Three uprights at the front of a cargo cart carry a 30 x 30 mm crossbar with the hand controls. Each stands against the outer face of the deck's front rail, which is 60 mm high, with its foot level with the rail's underside; the crossbar's underside lies 440 mm above that. Die-cast brackets with M6 screws join it at both ends, the lower one reaching 59 mm above the foot, and control cables up to 5 mm thick must run down the middle post without hanging loose. Someone may haul the cart by the crossbar with 300 N. At 300 carts that makes 900 posts a year.

This post has to hold brackets and cables, and slotted profile serves both: its slots take the M6 nuts at any height and shelter the leads. Their mouths are 8.2 mm wide and would let a 5 mm lead fall out, so cable ties round the middle post keep the leads in. A 30 x 30 mm section in 6063-T6 matches the crossbar, so the brackets sit flush.

The pull acts at the crossbar's mid-height, 455 mm above the foot, or 396 mm above the lower bracket. If one post took all 300 N, the moment would be 119 N m. With a section modulus of about 1,900 mm³ that gives 62 MPa, well below yield; shared by three it is 21.

Length is the only dimension left to make. The post is sawn square to 440 mm, with no holes or threads, so all three are interchangeable and a fitter can cut a spare from a stock bar.

The part in build123d (millimetres):

```python
"""Mast post."""

import functools
from build123d import *

CELL = 30
SLOT_W, SLOT_LIP, SLOT_ROOM, SLOT_SIDE, SLOT_DEPTH = 8.2, 2.1, 16.5, 3.2, 9
CORE_D, CORNER_R, CORNER_HOLE_D, CORNER_HOLE_AT, PROFILE_WALL = 6.8, 2, 4.2, 11.6, 2
END_TAP, KEY_HOLE_D = 22, 6.5  # M8 in the core, and the hole through which its screw is turned
CLEAR = {3: 3.4, 4: 4.5, 5: 5.5, 6: 6.6, 8: 9}  # clearance holes, ISO 273 medium
DECK_L, DECK_W, DECK_TOP = 750, 600, 480
DECK_UNDER = DECK_TOP - 2 * CELL
BEARER_Y = 90
SIDE_RAIL_L, END_RAIL_L, SIDE_HOLE_AT = DECK_L - 2 * CELL, DECK_W - 2 * CELL, 39
POST_L, POST_Y = 440, 255
CROSSBAR_L = 2 * POST_Y + CELL
HEAD_RAIL_L = 195
TAIL_Z = 105
TAIL_RAIL_L = 380
REAR_POST_L = DECK_UNDER - TAIL_Z - CELL / 2
UPRIGHT_L = 440
TUBE_D = 30
TUBE_Z = 212
TUBE_X = 56
TUBE_UNDER = TUBE_Z - TUBE_D / 2
LUG_T = 5
MEMBER_X, MEMBER_L, ADAPTER_T = TUBE_X - TUBE_D / 2 - CELL / 2, 264, 5
ADAPTER_Z = TUBE_UNDER - LUG_T - ADAPTER_T
MEMBER_UNDER = ADAPTER_Z - CELL
DROP_L = 110
CHANNEL_X = -107
CHANNEL_W = 38
ARM_L = MEMBER_X - CELL / 2 - CHANNEL_X + CHANNEL_W / 2
ARM_TOP = 98
ARM_Z = ARM_TOP - CELL / 2


def rod(d, z0, z1, at=(0, 0)):
    return Solid.make_cylinder(d / 2, abs(z1 - z0), Plane((*at[:2], min(z0, z1))))


def cell_centres(cells):
    return [((k - (cells - 1) / 2) * CELL, 0) for k in range(cells)]


@functools.cache
def profile_section(cells):
    half, under, floor = CELL / 2, CELL / 2 - SLOT_LIP, CELL / 2 - SLOT_DEPTH
    foot = SLOT_ROOM / 2 - (under - SLOT_SIDE - floor)
    slot = [(foot, floor), (SLOT_ROOM / 2, under - SLOT_SIDE), (SLOT_ROOM / 2, under), (SLOT_W / 2, under), (SLOT_W / 2, half)]
    slot += [(-x, y) for x, y in slot[::-1]]
    neck = half - SLOT_ROOM / 2 - PROFILE_WALL
    room = [(SLOT_DEPTH, foot), (neck, foot + SLOT_DEPTH - neck), (neck, half - PROFILE_WALL)]
    room += [(-x, y) for x, y in room[::-1]]
    centres = cell_centres(cells)
    with BuildSketch() as section:
        RectangleRounded(cells * CELL, CELL, CORNER_R)
        for turn, places in ((0, centres), (180, centres), (90, centres[:1]), (270, centres[-1:])):
            with Locations(*places):
                Polygon(*slot, align=None, rotation=turn, mode=Mode.SUBTRACT)
        with Locations(*centres):
            Circle(CORE_D / 2, mode=Mode.SUBTRACT)
        with GridLocations(2 * (centres[-1][0] + CORNER_HOLE_AT), 2 * CORNER_HOLE_AT, 2, 2):
            Circle(CORNER_HOLE_D / 2, mode=Mode.SUBTRACT)
        for x, _ in centres[1:]:
            with Locations((x - half, 0)):
                Polygon(*room, *[(-u, -v) for u, v in room], align=None, mode=Mode.SUBTRACT)
    return section.sketch


PROFILES = {
    "Side rail": (2, SIDE_RAIL_L, (), (SIDE_HOLE_AT, SIDE_RAIL_L - SIDE_HOLE_AT)),
    "End rail": (2, END_RAIL_L, (), (END_RAIL_L / 2 - BEARER_Y, END_RAIL_L / 2 + BEARER_Y)),
    "Bearer": (2, SIDE_RAIL_L, (0, 1), ()),
    "Mast post": (1, POST_L, (), ()),
    "Crossbar": (1, CROSSBAR_L, (), ()),
    "Head rail": (2, HEAD_RAIL_L, (), ()),
    "Rear post": (1, REAR_POST_L, (), ()),
    "Tail rail": (1, TAIL_RAIL_L, (0, 1), ()),
    "Upright": (4, UPRIGHT_L, (), ()),
    "Cross member": (1, MEMBER_L, (), (MEMBER_L / 2,)),
    "Drop post": (1, DROP_L, (1,), (ARM_Z - MEMBER_UNDER + DROP_L,)),
    "Bumper arm": (1, ARM_L, (0,), ())}
CROSS_HOLE_D = {name: KEY_HOLE_D for name in PROFILES} | {"Drop post": CLEAR[8]}  # the bumper arm's screw passes right through the drop post
name = "Mast post"

cells, length, tapped, key_holes = PROFILES[name]
with BuildPart() as bar:
    extrude(profile_section(cells), length)
    for centre in cell_centres(cells):
        for end in tapped:
            add(rod(8, end * length, abs(end * length - END_TAP), centre), mode=Mode.SUBTRACT)
        for z in key_holes:
            with Locations((*centre, z)):
                Cylinder(CROSS_HOLE_D[name] / 2, CELL, rotation=(90, 0, 0), mode=Mode.SUBTRACT)

result = bar.part
```
